This part carries a drone's folding arm on the frame's corner. We need 1,200 a year, four per craft; half the corners are mirror images of the others.

Datum: on the axis of the latched arm's 56 mm sleeve, 13 mm in from its outer end; x outboard, y toward the folding side, z along the pin. The arm points 44° from x, away from y.

- Pin: 12 mm at (-33.7, 68.7), 72 mm back along the arm. Flanged bushes, 14 mm outside, 1 mm flange; the arm's fork opens 44.1 mm.
- Corner face: x = -67. M8 threads at y 27 and 90, z ±19; 8 mm dowels at y 21 and 93. Leads emerge at y 30 to 57, z ±10.
- Latch, measured across the arm (toward folding, up): 5 mm band pin (8.5, -35.5), band tongue 8 mm; eye bolt, 6 mm thick at its eye, from the lever at (-7.5, 46.5) through the upper jaw to the band at (30, 34); lever seat R11.5 at (-8.8, 47.3); catch hooks in from behind at -43, 12 to 18 up.

The arm lifts 480 N, 757 mm out. Outdoors, with fertiliser.

Thrust bears on the collar and the lug, 72 mm apart: 480 × 757 / 72 = 5.0 kN at the lug and 5.5 kN at the collar. That, and faces in several directions, call for 7075 milled from the solid.

Mirrored corners would need two hands. I make the base symmetrical about z = 0, with latch seats, slots and catch notches above and below, so one piece turned over fits everywhere.

A 9 mm plate, 60 mm high, takes four countersunk screws and two dowels. The lug is 42 mm high, which with two bush flanges leaves 0.1 mm in the fork. The leads pass through a 27 x 20 mm window beside the pin. It runs on through the lug's foot, which keeps 11 mm above and below it; 5.0 kN, 24 mm out from the plate, bends that section (7,000 mm³) to under 20 MPa.

The collar is 24 mm long and cradles the sleeve with 0.02 mm of clearance on the radius. Its straight jaws let the arm swing in sideways, yet hold it up and down. The slots for the band's tongue and the eye bolt are 8.4 mm wide. Anodising protects it, with the fits masked.

The model, in CadQuery:

```python
"""Hinge base."""

from math import atan2, cos, degrees, radians, sin
import cadquery as cq

BEAM_X = 180
BEAM_W = 30
BEAM_OUT = BEAM_X + BEAM_W / 2
COLLAR_AT = (262, -322, 566)
ARM_SWEEP = 44
SLEEVE_D = 56
PIN_U = -72
PIN_V = 26
BUSH_D = 14
LUG_H = 42
LUG_R = 12
LUG_FOOT_Y = 40
PLATE_X, PLATE_T, PLATE_H, PLATE_Y = BEAM_OUT - COLLAR_AT[0], 9, 60, (0, 102)
PLATE_SCREW_Y, PLATE_SCREW_W, PLATE_DOWEL_Y, PLATE_DOWEL = (27, 90), 19, (21, 93), (8, 16)  # the dowels take the twist, the screws the prying
WINDOW_Y, WINDOW_H = (30, 57), 20  # the leads pass beside the pin, through the lug's foot, and wrap round the lug as the arm folds
CRADLE_IN, CRADLE_OUT, COLLAR_L, FORK_SLOT = -29.5, -43, 24, 8.4
LATCH_PIN_D = 5
LATCH_PRESS = 0.02
BAND_PIVOT = (8.5, -35.5)
BAND_EYE = (30, 34)
CAM_AT = (-5, 46)
CAM_R = 7.5
SEAT_R = 11.5
HOOK_TOP = 48.5
CATCH_NOTCH = (15, 6, 3.5)
CATCH_NOTCH_W = 15
PULL = degrees(atan2(BAND_EYE[1] - CAM_AT[1], BAND_EYE[0] - CAM_AT[0]))
CLEAR = {3: 3.4, 4: 4.5, 5: 5.5, 6: 6.6, 8: 8.4}
SIDES = (1, -1)


def polar(start, length, angle):
    return start[0] + length * cos(radians(angle)), start[1] + length * sin(radians(angle))


def plan(u, v, r=0):
    a = radians(ARM_SWEEP)
    return u * cos(a) + v * sin(a), v * cos(a) - u * sin(a), r


def on_plate(v, x):
    """Where the line at v beside the arm meets the plane x."""
    return plan((x - v * sin(radians(ARM_SWEEP))) / cos(radians(ARM_SWEEP)), v)[:2]


def to_arm(part):
    return part.rotate((0, 0, 0), (0, 0, 1), -ARM_SWEEP)


def outline(corners):
    """A sketch through corners (x, y) or (x, y, radius)."""
    points = [c[:2] for c in corners]
    sketch = cq.Sketch().polygon([*points, points[0]])
    for x, y, *radius in corners:
        if radius and radius[0]:
            corner = cq.selectors.NearestToPointSelector((x, y, 0))
            sketch = sketch.reset().vertices(corner).fillet(radius[0])
    return sketch.reset()


def above_and_below(half):
    """An outline that is symmetric about y = 0, from its upper half."""
    return half + [(c[0], -c[1], *c[2:]) for c in half[::-1] if c[1]]


PIN_AT = plan(PIN_U, PIN_V)[:2]
SEAT_AT = polar(CAM_AT, CAM_R - SEAT_R, PULL)
CREST = SEAT_AT[1] - SEAT_R

face, throat = PLATE_X + PLATE_T, SLEEVE_D / 2 + 0.02
neck = PIN_AT[1] - 3

# collar, along the arm
collar_profile = (
    outline(above_and_below([
        (0, throat), (12, throat), (15, throat + 3), (15, 41, 3), (7, HOOK_TOP, 2), (SEAT_AT[0], HOOK_TOP),
        (SEAT_AT[0], CREST), (-25, CREST, 4), (CRADLE_OUT, LUG_H / 2 + 3, 4),
    ]))
    .push([(SEAT_AT[0], side * SEAT_AT[1]) for side in SIDES])
    .circle(SEAT_R, mode="s")
    .reset()
)
collar = (
    cq.Workplane("YZ", origin=(-COLLAR_L / 2, 0, 0))
    .placeSketch(collar_profile)
    .extrude(COLLAR_L)
    .copyWorkplane(cq.Workplane("YZ", origin=(COLLAR_L / 2, 0, 0)))
    .pushPoints([(BAND_PIVOT[0], side * BAND_PIVOT[1]) for side in SIDES])
    .cskHole(LATCH_PIN_D - LATCH_PRESS, LATCH_PIN_D + 0.8, 90)
)
# slots for the eye bolt and the band's tongue
for side in SIDES:
    fork = cq.Workplane(origin=(0, 11, side * 35)).box(FORK_SLOT, 26, 30).edges("|Z").fillet(3.5)
    collar = collar.cut(fork)

# web and lug
web_profile = (
    outline([
        on_plate(CRADLE_OUT, PLATE_X), plan(0, CRADLE_OUT), plan(0, CRADLE_IN + 7), plan(-COLLAR_L / 2, CRADLE_IN + 7),
        plan(-COLLAR_L / 2, CRADLE_IN, 6.2), (*on_plate(CRADLE_IN, face), 6.2), (face, LUG_FOOT_Y, 6.2),
        polar(PIN_AT, LUG_R, -60), (PIN_AT[0], neck), (face, neck), (face, neck + 9), (PLATE_X, neck + 9),
    ])
    .push([PIN_AT])
    .circle(LUG_R)
    .reset()
    .clean()
)
for root in ((face, neck), (PIN_AT[0] - LUG_R, neck)):
    web_profile = web_profile.reset().vertices(cq.selectors.NearestToPointSelector((*root, 0))).fillet(5.2)
web = (
    cq.Workplane("XY", origin=(0, 0, -LUG_H / 2))
    .placeSketch(web_profile.reset())
    .extrude(LUG_H)
    .copyWorkplane(cq.Workplane("XY", origin=(*PIN_AT, LUG_H / 2)))
    .hole(BUSH_D)
    .edges("%CIRCLE")
    .filter(lambda e: abs(e.radius() - BUSH_D / 2) < 1e-4)
    .chamfer(0.5)
)

# plate
plate_foot = on_plate(CRADLE_OUT, PLATE_X)[1]
plate = cq.Workplane(origin=(PLATE_X, plate_foot, 0)).box(
    PLATE_T, PLATE_Y[1] - plate_foot, PLATE_H, centered=(False, False, True)
)

sleeve = cq.Workplane("YZ", origin=(-COLLAR_L, 0, 0)).circle(throat).extrude(2 * COLLAR_L)
# notches for the catch: left and right are one piece, turned over
notches = (
    cq.Workplane("XZ", origin=(0, CRADLE_OUT + CATCH_NOTCH[2], 0))
    .pushPoints([(0, side * CATCH_NOTCH_W) for side in SIDES])
    .slot2D(*CATCH_NOTCH[:2])
    .extrude(CATCH_NOTCH[2] + 1)
)
window = (
    cq.Workplane(origin=(PLATE_X, WINDOW_Y[0], 0))
    .box(PIN_AT[0] + LUG_R - PLATE_X, WINDOW_Y[1] - WINDOW_Y[0], WINDOW_H, centered=(False, False, True))
    .edges("|X")
    .fillet(6)
)

result = (
    plate.union(web)
    .union(to_arm(collar))
    .cut(to_arm(sleeve))
    .cut(to_arm(notches))
    .cut(window)
    .copyWorkplane(cq.Workplane("YZ", origin=(face, 0, 0)))
    .pushPoints([(y, side * PLATE_SCREW_W) for y in PLATE_SCREW_Y for side in SIDES])
    .cskHole(CLEAR[8], 18, 90)
    .copyWorkplane(cq.Workplane("ZY", origin=(PLATE_X, 0, 0)))
    .pushPoints([(0, y) for y in PLATE_DOWEL_Y])
    .cskHole(PLATE_DOWEL[0] + 0.02, PLATE_DOWEL[0] + 1, 90, depth=PLATE_T + 0.01)
)
```
